This plate is the floor of a wafer prealigner and bolts flat onto a tool's table. Datum: middle of the underside, x along the length.

- Table: M4 threads at x ±136.3, y ±72.3, reached from above.
- Two side panels, 229 mm long and 6.5 mm thick, with inner faces at y ±69.5. Their M2.5 screws enter at x 0 and ±101.5, height 3.7.
- Cover end walls, 280 mm apart over their outsides, hang just above the plate. The cover's four upright corners are bevelled 12 mm at 45 degrees, which leaves the table screws outside it.
- An upright on top: M4 screws from below at (31, 8) and (31, 27), 3 mm dowels, fixed in the upright, at (31, -10) and (31, 37).
- An M6 stop bolt at (8, -46), pushed down with 170 N.
- M3 board posts at x 45 and 129 with y -62 and 0, and at x -102 and -10 with y -11 and 57.
- M3 cable holders at (13, -8), (-25, -63), (30, 53); earth screw at (34, -24).

Clean room air. 200 a year.

The plate has to sit flat, locate the upright and take its neighbours' screws. I mill it from 8 mm 6061 plate, faced on both sides to 6.5 mm, and nickel it. That thickness gives the M6 stop 6.5 mm of thread and leaves room for M2.5 threads in the edge.

The outline is 280 x 152 mm, flush with the cover's ends and the panels' outer faces. Each long side is notched 6.5 mm deep for its panel, with 0.1 mm play at each end. A round cutter cannot leave a sharp inner corner, so each notch has 2 mm radius reliefs behind the panel's ends.

The upright's M4 heads are 4 mm high and sit in counterbores 4.2 mm deep, so nothing stands proud of the underside. The dowel holes are 3.03 mm, a sliding fit, because the pins stay in the upright. The table holes are 4.5 mm with chamfered mouths.

The part in CadQuery (millimetres):

```python
"""Base plate."""

import cadquery as cq

PITCH = {1.6: 0.35, 2: 0.4, 2.5: 0.45, 3: 0.5, 4: 0.7, 5: 0.8, 6: 1, 8: 1.25}
CLEARANCE = {1.6: 1.8, 2: 2.4, 2.5: 2.9, 3: 3.4, 4: 4.5}
COUNTERBORE = {2.5: (5, 2.7), 3: (6, 3.2), 4: (8, 4.2)}  # diameter, depth
DOWEL = 3
DOWEL_PLAY = 0.03
HOLE_EDGE = 0.3
EDGE_THREAD = 7.5
LENGTH = 280
WIDTH = 152
PLATE = 6.5
INNER_Y = WIDTH / 2 - PLATE
EAR_R, MOUNT_D = 3.5, 4.5
MOUNT_HOLES = [(sx * 136.3, sy * 72.3) for sx in (-1, 1) for sy in (-1, 1)]
PANEL_X = 114.5
FOOT_SCREW_Z = 3.7
NOTCH_PLAY = 0.1
NOTCH_RELIEF = 2
SCREW_XS = (-101.5, 0, 101.5)
UPRIGHT_X = 26
UPRIGHT_T = 10
UPRIGHT_SCREW_YS = (8, 27)
UPRIGHT_DOWEL_YS = (-10, 37)
BLOCK_H = 13
CARRIAGE_T = 10
CARRIAGE_X = UPRIGHT_X - BLOCK_H - CARRIAGE_T
CARRIAGE_MID = CARRIAGE_X + CARRIAGE_T / 2
STOP_BOLT = 6
LOWER_STOP_AT = (CARRIAGE_MID, -46)
DRIVE_AT, DRIVE_SIZE, CONTROL_AT, CONTROL_SIZE, BOARD_INSET = (87, -31), (92, 70), (-56, 23), (100, 76), 4
HOLDERS = [(13, -8, 105), (-25, -63, 0), (30, 53, 0)]
EARTH_AT = (34, -24)


def corners(size, centre=(0, 0), inset=0):
    return [(centre[0] + sx * (size[0] / 2 - inset), centre[1] + sy * (size[1] / 2 - inset)) for sx in (-1, 1) for sy in (-1, 1)]


STANDOFFS = corners(DRIVE_SIZE, DRIVE_AT, BOARD_INSET) + corners(CONTROL_SIZE, CONTROL_AT, BOARD_INSET)
UPRIGHT_MID = UPRIGHT_X + UPRIGHT_T / 2
UPRIGHT_SCREWS, UPRIGHT_DOWELS = [(UPRIGHT_MID, y) for y in UPRIGHT_SCREW_YS], [(UPRIGHT_MID, y) for y in UPRIGHT_DOWEL_YS]


def tapped(plane, places, size, depth):
    """A blind thread, with its core hole three pitches deeper."""
    return (
        plane.pushPoints(places)
        .circle(size / 2)
        .extrude(depth)
        .pushPoints(places)
        .circle((size - PITCH[size]) / 2)
        .extrude(depth + 3 * PITCH[size])
    )


notch = PANEL_X + NOTCH_PLAY
panel_notch = (
    cq.Workplane("XY")
    .moveTo(-notch, WIDTH / 2 + PLATE)
    .lineTo(-notch, INNER_Y)
    # cutter reliefs behind the panels
    .threePointArc((-notch + NOTCH_RELIEF, INNER_Y - NOTCH_RELIEF), (-notch + 2 * NOTCH_RELIEF, INNER_Y))
    .lineTo(notch - 2 * NOTCH_RELIEF, INNER_Y)
    .threePointArc((notch - NOTCH_RELIEF, INNER_Y - NOTCH_RELIEF), (notch, INNER_Y))
    .lineTo(notch, WIDTH / 2 + PLATE)
    .close()
    .extrude(PLATE)
)

base = (
    cq.Workplane("XY")
    .box(LENGTH, WIDTH, PLATE, centered=(True, True, False))
    .edges("|Z")
    .fillet(EAR_R)
    .cut(panel_notch)
    .cut(panel_notch.mirror("XZ"))
)

base = (
    base.faces(">Z")
    .workplane(origin=(0, 0, PLATE))
    .pushPoints(MOUNT_HOLES)
    .cskHole(MOUNT_D, MOUNT_D + 2 * HOLE_EDGE, 90)
    .pushPoints([LOWER_STOP_AT])
    .hole(STOP_BOLT)
    .pushPoints(STANDOFFS + [EARTH_AT] + [place[:2] for place in HOLDERS])
    .hole(3)
    .pushPoints(UPRIGHT_DOWELS)
    .hole(DOWEL + DOWEL_PLAY)
    .pushPoints(UPRIGHT_SCREWS)
    .hole(CLEARANCE[4])
)

# the upright's screw heads sit in the underside
head_d, head_depth = COUNTERBORE[4]
base = base.cut(cq.Workplane("XY").pushPoints(UPRIGHT_SCREWS).circle(head_d / 2).extrude(head_depth))

edge_threads = tapped(
    cq.Workplane("XZ", origin=(0, INNER_Y, 0)), [(x, FOOT_SCREW_Z) for x in SCREW_XS], 2.5, EDGE_THREAD
)
base = base.cut(edge_threads).cut(edge_threads.mirror("XZ"))

result = base
```
